A hand truck that is also laid flat as a cart needs rungs between its two rails, three per truck and 60,000 a year. The rails are 30 mm tubes with parallel axes 314 mm apart. A 20 mm spine tube runs midway between them and rests on all three rungs; its rear side is 5 mm behind the plane of the rails' axes. The rungs are 277 mm apart, and the spine's wall is 1.2 mm. With the truck laid down, 1,960 N presses on the middle of the spine, right over the middle rung. The rungs are joined permanently to the rails and the spine, and live in damp sheds and rain.

I take each rung as a beam whose ends are free to turn, because the round rails can twist. A rung then gives way by 1 mm per 840 N, and the spine, carried on the outer two rungs, by 1 mm per 170 N. So the middle rung takes 840/1,010 of the load, about 1,630 N. With that in the middle of about 292 mm, the moment is 119 N m.

Each rung is a solid S355 flat bar, 25 x 10 mm. It has a section modulus of 417 mm³ when bent across its thin side, which gives 286 MPa, a fifth under the yield point of 355 MPa. Even without the spine's help, one rung alone under the full 1,960 N reaches 343 MPa, though that is only 3% under. Rectangular tube, 25 x 10 x 1.5 mm, has only 272 mm³. It is softer and would take less of the load, about 1,520 N, but would still reach 408 MPa, 15% over the yield point, and 527 MPa alone.

The outer two, with about 165 N each, could be tube. They are the same bar because tube and bar look alike once welded in, and a tube put in the middle by mistake would bend. A rung weighs 575 g, against 211 g in tube, so this costs 0.7 kg per truck.

The 25 mm side lies along the rails, for longer welds to them and to the spine. The 10 mm thickness puts the front face against the spine and the back level with the backs of the rails.

The bar is sawn, then coped at both ends to the rails' 30 mm diameter, off centre, since the rung sits 10 mm behind their axes. Being solid, it traps no gas during welding and needs no vent.

The model, in CadQuery:

```python
"""Cross bar, a rung. Its middle is the origin, 10 mm behind the plane of the rails' axes; x points to the rear and z up along the rails."""

import cadquery as cq

SIDES = (-1, 1)
HANDLE_W = 340
HANDLE_D = 26
LEG_Y = (HANDLE_W - HANDLE_D) / 2  # from the truck's middle to each rail's axis, which is also that of the handle's leg inside it
TUBE_D = 30
COPE_END = 5  # the tips of a cope end so far from the rail's axis
BAR_L = 2 * (LEG_Y - COPE_END)
BAR_W = 25
BAR_T = 10
BAR_X = (TUBE_D - BAR_T) / 2

copes = (
    cq.Workplane("XY")
    .pushPoints([(-BAR_X, s * LEG_Y) for s in SIDES])
    .circle(TUBE_D / 2)
    .extrude(BAR_W, both=True)
)
result = cq.Workplane("XY").box(BAR_T, BAR_L, BAR_W).cut(copes)  # solid flat bar; tube would yield in the middle place
```
